- The tilting housing of a drone's camera; it swings 180°.
- Datum, mm: x along the tilt axis from the lens's centre line; "ahead" is where the lens looks.
- Camera: 19 (along x) x 21 x 16.5 deep, front face 9.5 ahead of the axis, lens 12.6 across. Two M1.6 screws, 18 apart across x, enter it through a lens ring that seats 16.5 ahead.
- The camera goes in from behind; a cover closes that opening from x −10.2 to 22, 9.5 behind the axis, with one 2.2 tapping screw at x 17.5.
- Servo horn: 18 x 4 x 1.5 with a 7 hub, end face at x −16, M2 screw in its centre. Stall torque 0.12 N m.
- Bush: bore 9.4, from x 44 to 48.5.
- Fixed sleeves, bore 34, cover it below x −11 and beyond x 38.
- The 1.2 mm camera lead leaves along the axis at the bush end and needs a spare turn inside.
- Wet grit outside; 25 a year.

The housing must be round, light and hollow, with a horn socket at one end and a pivot at the other. I print it in PA12, standing on end so that it comes out round.

It is 32 mm across with a 1.2 mm wall, which leaves 1 mm to the sleeves; their overlap keeps coarse dirt out. A flat pad 20 mm wide carries the lens ring, and solid nylon behind it gives the camera its seat.

The horn lies in a shaped pocket in the end wall, whose narrow half holds one arm: 120 N mm over 9 mm is about 13 N at its tip. The M2 screw only holds it in.

The pivot is 9 mm across and bored 6.5 mm. The lead runs through it, and so does the key for the horn screw before the camera is fitted. A shoulder stops 0.8 mm short of the bush for end float. A small bridge inside takes the cover's screw.

The part in build123d (millimetres):

```python
"""Barrel. The lens looks along -y, and z is up."""

import math
from build123d import *

WALL = 1.2  # printed shells
M2_PRINTED = 2.4
PILOT = 1.7
PLAY = 0.3  # across the servo horn's arm and hub, so 0.15 a side
SLEEVE_END = 51
WALL_T = 1.5
BARREL_R, BARREL_WALL, BARREL_START, BARREL_END = 16, 1.2, -14, 41.5
LENS_PAD = 16.5
LENS_RING_D = 20
LENS_D = 12.6
LENS_SCREWS = 18
EAR_R = 2.6
PAD_ROUND = 1.5
CAMERA, CAMERA_SEAT = (19, 16.5, 21), 9.5
HATCH_X = (-10.2, 22)
HATCH_Y = 9.5
HATCH_SCREW = 17.5
PIVOT_D, PIVOT_BORE, END_FLOAT = 9, 6.5, 0.8
BUSH_X = 45
BUSH_D = 12
BUSH_L = 3.5
BUSH_FLANGE = (15, 1)
SERVO_TOP = 21
HORN, HORN_HUB, HORN_FACE = (18, 4, 1.5), 7, 16
UP = (Align.CENTER, Align.CENTER, Align.MIN)
DOWN = (Align.CENTER, Align.CENTER, Align.MAX)


def polar(radius, degrees):
    return radius * math.cos(math.radians(degrees)), radius * math.sin(math.radians(degrees))


def block(x, y, z, mode=Mode.ADD):
    """A box between three pairs of limits."""
    with Locations((sum(x) / 2, sum(y) / 2, sum(z) / 2)):
        Box(abs(x[1] - x[0]), abs(y[1] - y[0]), abs(z[1] - z[0]), mode=mode)


bore, pad_half = BARREL_R - BARREL_WALL, LENS_SCREWS / 2 + EAR_R
reach = math.hypot(LENS_PAD, pad_half)
touch = polar(BARREL_R - 0.1, 180 - math.degrees(math.atan2(pad_half, LENS_PAD) + math.acos(BARREL_R / reach)) + 4)
with BuildPart() as barrel:
    with BuildSketch(Plane.YZ.offset(BARREL_START - WALL)):
        Circle(BARREL_R)
    extrude(amount=BARREL_END - BARREL_START + WALL)
    chamfer(barrel.edges().filter_by(GeomType.CIRCLE), 0.5)
    with BuildSketch(Plane.YZ) as pad:  # lens pad
        Polygon((-LENS_PAD, pad_half), (-LENS_PAD, -pad_half), (touch[0], -touch[1]), touch, align=None)
        fillet(pad.vertices().group_by(Axis.X)[0], PAD_ROUND)
    extrude(amount=LENS_RING_D / 2, both=True)
    with BuildSketch(Plane.YZ.offset(BARREL_START)):
        Circle(bore)
    extrude(amount=BARREL_END - BARREL_START - WALL_T, mode=Mode.SUBTRACT)
    with BuildSketch(Plane.YZ):  # camera seat
        Circle(bore + 0.3)
        with Locations((-CAMERA_SEAT, 0)):
            Rectangle(40, 40, align=(Align.MIN, Align.CENTER), mode=Mode.SUBTRACT)
    extrude(amount=CAMERA[0] / 2 - 1, both=True)
    with BuildSketch(Plane.YZ.offset(HATCH_SCREW)):  # bridge for the hatch's screw
        Circle(bore + 0.3)
        with Locations((HATCH_Y, 0)):
            Rectangle(6, 40, align=(Align.MAX, Align.CENTER), mode=Mode.INTERSECT)
    extrude(amount=3, both=True)
    block(HATCH_X, (HATCH_Y, 20), (-20, 20), Mode.SUBTRACT)
    with Locations(Pos(HATCH_SCREW, HATCH_Y, 0) * Rot(X=90)):
        Cylinder(PILOT / 2, 7, align=UP, mode=Mode.SUBTRACT)
    with BuildSketch(Plane.YZ.offset(BARREL_START)):  # socket for the servo horn, open below
        SlotOverall(HORN[0] + 4, HORN[1] + 7, rotation=90)
    extrude(amount=-BARREL_START - HORN_FACE - HORN[2])
    with BuildSketch(Plane.YZ.offset(-HORN_FACE)):
        Rectangle(HORN[1] + PLAY, 2 * HORN[0])
        Circle(HORN_HUB / 2 + PLAY / 2)
        Rectangle(HORN_HUB + PLAY, HORN[0], align=(Align.CENTER, Align.MAX))
    extrude(amount=-HORN[2], mode=Mode.SUBTRACT)
    with Locations(Pos(BARREL_END, 0, 0) * Rot(Y=90)):  # hollow pivot
        Cylinder(BUSH_D / 2 + 0.5, BUSH_X - BUSH_FLANGE[1] - END_FLOAT - BARREL_END, align=UP)
        Cylinder(PIVOT_D / 2, BUSH_X + BUSH_L - BARREL_END, align=UP)
    chamfer(barrel.edges().group_by(Axis.X)[-1], 0.4)
    with Locations(Rot(Y=90)):
        Cylinder(PIVOT_BORE / 2, SLEEVE_END, align=UP, mode=Mode.SUBTRACT)
        Cylinder(M2_PRINTED / 2, SERVO_TOP, align=DOWN, mode=Mode.SUBTRACT)
    with Locations(Rot(X=90)):
        Cylinder(LENS_D / 2 + 0.3, LENS_PAD, align=UP, mode=Mode.SUBTRACT)
        with GridLocations(1, LENS_SCREWS, 1, 2):
            Cylinder(1, LENS_PAD, align=UP, mode=Mode.SUBTRACT)

result = barrel.part
```
